Where an air hose meets a pump's valve head, a hand-tightened part clamps the hose's barbed fitting to the head and stops the hose creeping off the barb. The head ends in a male M16×1 thread, 8.7 mm long, above a shoulder 18.5 mm across. The fitting's flange, 14.4 mm in diameter, has its outer face 11.5 mm above that shoulder. The hose is 10 mm outside and 5 mm inside; its barb peaks at 6.8 mm, 6.3 mm above the flange face. The part has to slide along the hose before it is screwed on. At 11 bar the fitting pushes outward with 93 N, and users tug the hose as well. Volume is 100,000 a year.

One nut does both jobs. Its inner floor, 11 mm deep, pulls the flange down, and the mouth then stops 0.5 mm short of the shoulder, so the clamping force goes into the flange.

Beyond the floor the bore narrows to a 10.1 mm throat. The nut slides freely on the 10 mm hose, but over the barb the hose swells to about 11 mm. The throat lies 6 to 8.5 mm above the flange, right at the barb's peak, and squeezes the rubber there.

The nut is 21.5 mm across and 21 mm long, with six shallow flutes for the fingers. They still leave about 1.6 mm of wall outside the thread. It is moulded in glass-filled nylon along its axis, and the M16×1 thread is tapped afterwards. A plain mouth clears the run-out of the male thread.

CAD program (CadQuery, mm):

```python
"""Head nut. Z=0 is its mouth, 0.5 mm above the head's shoulder once tightened; Z runs up along the hose."""

import cadquery as cq

DRAFT = 1
PITCH, RUN_OUT = 1, 1.5
STEM_THREAD = 16
NUT_DEPTH = 11
NUT_THROAT = 10.1


def outline(*points):
    """A sketch through the points; a third number rounds that corner."""
    corners = [p[:2] for p in points]
    shape = cq.Sketch().polygon(corners + corners[:1])
    for x, y, radius in (p for p in points if len(p) == 3):
        shape = shape.reset().vertices(cq.selectors.NearestToPointSelector((x, y, 0))).fillet(radius)
    return shape.reset()


def tapped(d, depth):
    """Half section of a tapped hole, with a plain mouth for the male thread's run-out and room for the tap's tip."""
    return [((d - PITCH) / 2, depth), ((d - PITCH) / 2, depth - RUN_OUT), (d / 2, depth - RUN_OUT), (d / 2, RUN_OUT), (d / 2 + 0.2, 0)]


d = 21.5
length = 21
thread = STEM_THREAD
flutes = 6
flute_d = 20
flute_depth = 1
flute_z = 0

r, throat = d / 2, NUT_THROAT / 2
profile = outline((r, 0), (r - 0.3, length - 7, 12), (7.3, length, 1), (throat + 0.4, length), (throat, length - 1.5), (throat, length - 4),
                  (throat + 0.4, NUT_DEPTH), *tapped(thread, NUT_DEPTH))
nut = cq.Workplane("XZ").placeSketch(profile).revolve(360, (0, 0, 0), (0, 1, 0))

flute = (
    cq.Workplane("XY")
    .workplane(offset=flute_z)
    .moveTo(r + flute_d / 2 - flute_depth, 0)
    .circle(flute_d / 2)
    .extrude(length, taper=-DRAFT)
)
for i in range(flutes):
    nut = nut.cut(flute.rotate((0, 0, 0), (0, 0, 1), i * 360 / flutes))

result = nut
```
